- Half of a ball clutch that lets a drill's power feed slip before anything breaks.
- Sits on the end of a 15 mm shaft, ground to 14.95 mm for play, with a key 5 x 5 x 14 mm, and must slide along it while it turns it.
- Four 8 mm balls on a 33 mm circle pass the torque. The other half, 46 mm across, has a 120° cone for each and stands 1 mm away.
- The balls stand 2.5 mm out of this half and must stay in it when the clutch slips.
- A coil spring, 28 mm outside and 20 inside, pushes from behind; it begins 16 mm behind the front face.
- Slips at about 5 N m: 10 kN at the spindle, through a rack pinion of 19 mm radius and a 1:80 worm of about half efficiency.
- 300 a year.

At slip each ball pushes sideways with 5 N m / 0.0165 m / 4, about 76 N. The flank of its 120° cone also presses it on the floor of its hole, with up to 76 N / tan 30°, about 130 N, and it hammers as it drops into the next cone. The load is small but sits on a point, so I use 20MnCr5, turned, case-hardened, and ground in the bore.

Each ball lies in a flat-bottomed hole of 8.1 mm, 5.5 mm deep. More than half of the ball is inside, so the cones lift this whole piece back against its spring and the balls stay put. It needs to move 1.5 mm.

The body is 46 mm across, like the other half, which leaves about 2.4 mm of wall outside the holes. It is 16 mm long: room for the holes, a flat back for the spring, and a long bore that does not tilt as it slides. The holes stand at 45° to the keyway, so neither weakens the other.

CAD program (CadQuery, mm):

```python
"""Overload carrier."""

import cadquery as cq

KEY_DEPTH = 2.3  # DIN 6885: depth in hub
CLUTCH_BALL = 8
BALL_SINK = 1.5
OVERLOAD_H = 16
OVERLOAD_D = 46
OVERLOAD_BALLS_D = 33
KEY_SHAFT = 15
KEY_WIDTH = 5

# A bore with a lead-in at each open end, and its keyway.
body = (
    cq.Workplane("XY")
    .circle(OVERLOAD_D / 2)
    .circle(KEY_SHAFT / 2)
    .extrude(-OVERLOAD_H)
    .edges("%CIRCLE")
    .chamfer(0.5)
)
keyway = (
    cq.Workplane("XY", origin=(0, 0, -OVERLOAD_H))
    .box(KEY_SHAFT / 2 + KEY_DEPTH, KEY_WIDTH, OVERLOAD_H, centered=(False, True, False))
)

ball_pockets = (
    cq.Workplane("XY")
    .polarArray(OVERLOAD_BALLS_D / 2, 45, 360, 4)
    .circle((CLUTCH_BALL + 0.1) / 2)
    .extrude(-(BALL_SINK + CLUTCH_BALL / 2))
)

result = body.cut(keyway).cut(ball_pockets)
```
